An armoured fibre cable, 3.0 mm across, is fixed to a plastic plug cap by a post that takes its pull and twist. Sizes in mm, x back from the cap's rear face.

- Cap: moulded around the front of the post, with 3.5 square of plastic available.
- Guide tube ahead of the post: 1.5 outside, moves back to x −4.2. It must be stopped before x −3.0.
- Cable: 0.6 fibre in a 1.2 steel spiral that ends inside the post; around that aramid yarn, then the jacket. Yarn and jacket are each clamped over 4 of length.
- Sleeve that clamps them: tube 4.0 by 3.4 bore, 8 long, to be stopped at x 1.3.
- Rubber boot: an inner lip, 3.05 bore, fills x 0 to 0.8 and must be held there.
- Load: 40 N pull. Indoor use.
- Quantity: 200,000 a year.

Everything here is round and on one axis, so the post is turned from free-cutting brass C360 in one chucking. A single 1.3 mm bore takes the 1.2 mm spiral.

The shank is 2.5 mm across and 3.7 mm long. Its front face stops the guide tube in time, and its diameter leaves at least 0.5 mm of plastic around it. A groove 0.2 mm deep holds the pull, and a straight knurl called up on the shank holds the twist. Between yarn and cap, the groove is the weakest section: 40 / (π/4 × (2.1² − 1.3²)) = 19 MPa.

A 3.8 mm flange does two jobs: the sleeve stops on its rear face, and the boot's lip sits in front of it. Behind it, 4 mm of 3.0 mm post has two grooves into which the crimp presses the yarn. The last 4 mm is a 2.0 mm tube that goes under the jacket and supports it against the crimp. Its end is chamfered to enter.

The model, in OpenSCAD:

```openscad
// Crimp post. A grooved and knurled shank anchors it in the rear cap; a flange stops the sleeve, two grooves hold the yarn,
// and a support tube slides between the cable's jacket and its armour

$fn = 96;
eps = 0.01;

shank_len = 3.7;
shank_d = 2.5;
post_d = 3;
post_bore = 1.3;
post_chamfer = 0.15;
lip_len = 0.8;
stop_d = 3.8;
stop_t = 0.5;
yarn_len = 4;
support_d = 2;
support_len = 4;
anchor_x = -1.6;
yarn_xs = [2, 3.6];
groove_w = 0.8;
groove_depth = 0.2;
sleeve_x = lip_len + stop_t;
jacket_x = sleeve_x + yarn_len;
post_end = sleeve_x + yarn_len + support_len;

// A solid about X through the steps [x, diameter].
module turned(steps) {
    profile = [
        [0, steps[0][0]],
        for (s = steps) [s[1] / 2, s[0]],
        [0, steps[len(steps) - 1][0]]
    ];
    rotate([0, 90, 0])
        rotate_extrude()
            polygon(profile);
}

function groove(x, d) = [
    [x, d],
    [x, d - 2 * groove_depth],
    [x + groove_w, d - 2 * groove_depth],
    [x + groove_w, d]
];

module post_outside() {
    turned([
        [-shank_len, shank_d],
        each groove(anchor_x, shank_d),
        [0, shank_d],
        [0, post_d],
        [lip_len, post_d],
        [lip_len, stop_d],
        [sleeve_x, stop_d],
        [sleeve_x, post_d],
        for (x = yarn_xs) each groove(x, post_d),
        [jacket_x, post_d],
        [jacket_x, support_d],
        [post_end - post_chamfer, support_d],
        [post_end, support_d - 2 * post_chamfer]
    ]);
}

difference() {
    post_outside();
    translate([-shank_len - eps, 0, 0])
        rotate([0, 90, 0])
            cylinder(d = post_bore, h = shank_len + post_end + 2 * eps);
}
```
